- One of two folding blades on a spraying drone's rotor, turning anticlockwise seen from above.
- Datum: the blade's pivot, 35 mm from the rotor axis. The propeller is 926 mm across, so the tip lies 428 mm from the pivot.
- A bronze bush, 16 mm outside and 15 mm long, is pressed in and turns on the hub's pin.
- The hub leaves 15 mm of height at the pivot, between two washers. Its middle block starts 20.5 mm from the pivot's axis.
- The blade folds about 85° either way for transport; in flight its own pull straightens it.
- 3,000 rpm hovering, 4,500 at most, with 130 N of lift a blade.
- Sun, rain, spray mix, the odd twig.
- 2,000 a year.

A twisted aerofoil at 2,000 a year calls for moulding, and 30% glass in PA6 gives the stiffness. The chord grows to 72 mm near the root and falls to 22 at the tip, while the pitch drops from 20° to 8°.

The blade's own pull governs the root. About 0.14 kg at 0.17 m from the rotor axis, at 471 rad/s, makes 5.3 kN. The eye is 40 mm across and 15 thick, the most that the hub allows. Its mean stress beside the bush is about 16 MPa; I estimate 53 at the bore's edge. That is above what moist nylon endures for long, so full speed must stay brief, and a spin test has to set the life.

Solid, the root would sink and hold voids. I core it from below with slits 1.8 mm wide. They run along the pull or loop round the bush, so none cuts across the load.

The gate sits on a flat behind the eye, 19.5 mm from the pivot, which clears the hub. From there the flow fronts meet beyond the bush, on the eye's unloaded side.

The model, in build123d:

```python
"""Anticlockwise blade."""

import math
from build123d import *

PROP_D = 926
BLADE_PIVOT = 35
BLADE_T = 15
BLADE_EYE = 40  # at 4500 rpm a blade pulls with 5.3 kN: 53 MPa at the eye's bore, 47 in the neck (21 hovering)
GATE_FLAT = 19.5  # behind the eye
BLADE_SKIN, SLIT_W, SLIT_DRAFT, SLIT_LOOP = 4.8, 1.8, 0.6, 14  # slits core the root from below
SLITS, LOOP_LEGS = [(15, 13.5, 74), (2, 12, 98), (-4.5, 11.5, 96), (-17.5, 26, 68)], [(8.5, 94), (-11, 86)]  # (ahead, from, to) and (ahead, to)
BLADE_BUSH = 16
BLADE_ROWS = [(4, 17, 0, 34, 0, 13.5), (15, 18, 0, 37, 0, 13.5), (34, 21, 2.5, 55, 11, 11.5), (60, 26, 6.5, 71, 20, 8), (90, 28, 7.5, 72, 20, 6), (130, 28, 6.5, 69, 17, 5), (235, 25, 2.5, 56, 12.5, 4),
              (340, 19, -4, 44, 10, 3.3), (385, 13, -8, 38, 9, 3), (410, 6, -11, 31, 8.5, 2.6), (PROP_D / 2 - BLADE_PIVOT, -4, -13, 22, 8, 2)]
SUB = Mode.SUBTRACT


def sin(degrees):
    return math.sin(math.radians(degrees))


def cos(degrees):
    return math.cos(math.radians(degrees))


def tan(degrees):
    return math.tan(math.radians(degrees))


def swung(point, angle):
    """A point of the plane, turned about the origin."""
    return point[0] * cos(angle) - point[1] * sin(angle), point[0] * sin(angle) + point[1] * cos(angle)


def facing(at, way):
    """The place at a point, with z along a way."""
    return Location(Plane(at, z_dir=way))


def pegs(d, places, z0, z1, mode=Mode.ADD, to=None):
    """Upright cylinders or cones, of diameter d at z0."""
    with Locations(*(facing((x, y, (z0 + z1) / 2), (0, 0, z1 - z0)) for x, y in places)):
        if to is None:
            Cylinder(d / 2, abs(z1 - z0), mode=mode)
        else:
            Cone(d / 2, to / 2, abs(z1 - z0), mode=mode)


def outline(points, plane=Plane.XY):
    """A polygon; a third number rounds that corner."""
    with BuildSketch() as sketch:
        corners = [Vector(*p[:2]) for p in points]
        if sum(a.cross(b).Z for a, b in zip(corners, corners[1:] + corners[:1])) < 0:
            corners.reverse()
        Polygon(*corners, align=None)
        for x, y, radius in (p for p in points if len(p) > 2):
            fillet(sketch.vertices().sort_by_distance((x, y, 0))[0], radius)
    return plane * sketch.sketch.face()


def prism(points, z0, z1, mode=Mode.ADD, plane=Plane.XY):
    extrude(outline(points, plane.offset(z0)), z1 - z0, dir=plane.z_dir, mode=mode)


def blade_stations(count=41):
    """Rows at even steps along the span, on curves through the given ones that never overshoot them."""
    rates = [[(v - u) / (b[0] - a[0]) for u, v in zip(a, b)] for a, b in zip(BLADE_ROWS, BLADE_ROWS[1:])]
    slopes = [rates[0], *([2 * p * q / (p + q) if p * q > 0 else 0 for p, q in zip(a, b)] for a, b in zip(rates, rates[1:])), rates[-1]]
    for i in range(count):
        x = BLADE_ROWS[0][0] + i * (BLADE_ROWS[-1][0] - BLADE_ROWS[0][0]) / (count - 1)
        k = max(k for k, row in enumerate(BLADE_ROWS[:-1]) if row[0] <= x)
        h = BLADE_ROWS[k + 1][0] - BLADE_ROWS[k][0]
        t = (x - BLADE_ROWS[k][0]) / h
        yield [(1 + 2 * t) * (1 - t) ** 2 * a + t * (1 - t) ** 2 * h * p + t * t * (3 - 2 * t) * b + t * t * (t - 1) * h * q for a, b, p, q in zip(BLADE_ROWS[k], BLADE_ROWS[k + 1], slopes[k], slopes[k + 1])]


def aerofoil(row, hand, t, skin):
    """The point at t of the chord: on the upper skin (1), the camber line (0) or the lower skin (-1)."""
    x, ahead, up, chord, angle, thick = row
    camber = min(angle / 10, 1) * 0.16 * chord * t * (1 - t)
    half = thick * 1.3 * math.sqrt(t) * (1 - t) + 0.45 * t
    back, rise = swung((t * chord, camber + skin * half), -angle)
    return Vector(x, hand * (ahead - back), up + rise)


def root_slits(hand):
    """Slits along the span, and one that loops round the bush: none crosses the pull."""
    with BuildLine() as loop:
        corners = [(math.sqrt(SLIT_LOOP ** 2 - y ** 2), hand * y) for y, _ in LOOP_LEGS]
        ThreePointArc(corners[0], (-SLIT_LOOP, 0), corners[1])
        for corner, (y, end) in zip(corners, LOOP_LEGS):
            Line(corner, (end, hand * y))
    paths = [loop.wire(), *(Wire([Edge.make_line((start, hand * y), (end, hand * y))]) for y, start, end in SLITS)]
    with BuildPart() as slits:
        for path in paths:
            loft([Pos(0, 0, z) * Face(path.offset_2d(SLIT_W / 2 - z * tan(SLIT_DRAFT))) for z in (-BLADE_T, BLADE_T / 2)], ruled=True)
    return slits.part


hand = 1

steps = [1, 0.8, 0.6, 0.4, 0.22, 0.1, 0.03]
with BuildPart() as blade:
    sections = []
    for row in blade_stations():
        points = [*(aerofoil(row, hand, t, 1) for t in steps), aerofoil(row, hand, 0, 0), *(aerofoil(row, hand, t, -1) for t in reversed(steps))]
        sections.append(Face(Wire([Edge.make_spline(points, parameters=[-math.sqrt(t) for t in steps] + [0] + [math.sqrt(t) for t in reversed(steps)]), Edge.make_line(points[-1], points[0])])))
    loft(sections)
    for way in (-1, 1):
        pegs(BLADE_EYE, [(0, 0)], 0, way * BLADE_T / 2, to=BLADE_EYE - 0.4)
    add(root_slits(hand) & Pos(0, 0, -BLADE_SKIN) * blade.part, mode=SUB)
    prism([(-BLADE_EYE, -BLADE_T), (0.25 - GATE_FLAT, -BLADE_T), (-GATE_FLAT, 0), (0.25 - GATE_FLAT, BLADE_T), (-BLADE_EYE, BLADE_T)], -10, 10, SUB, Plane.XZ)
    pegs(BLADE_BUSH, [(0, 0)], -BLADE_T, BLADE_T, SUB)

result = blade.part
```
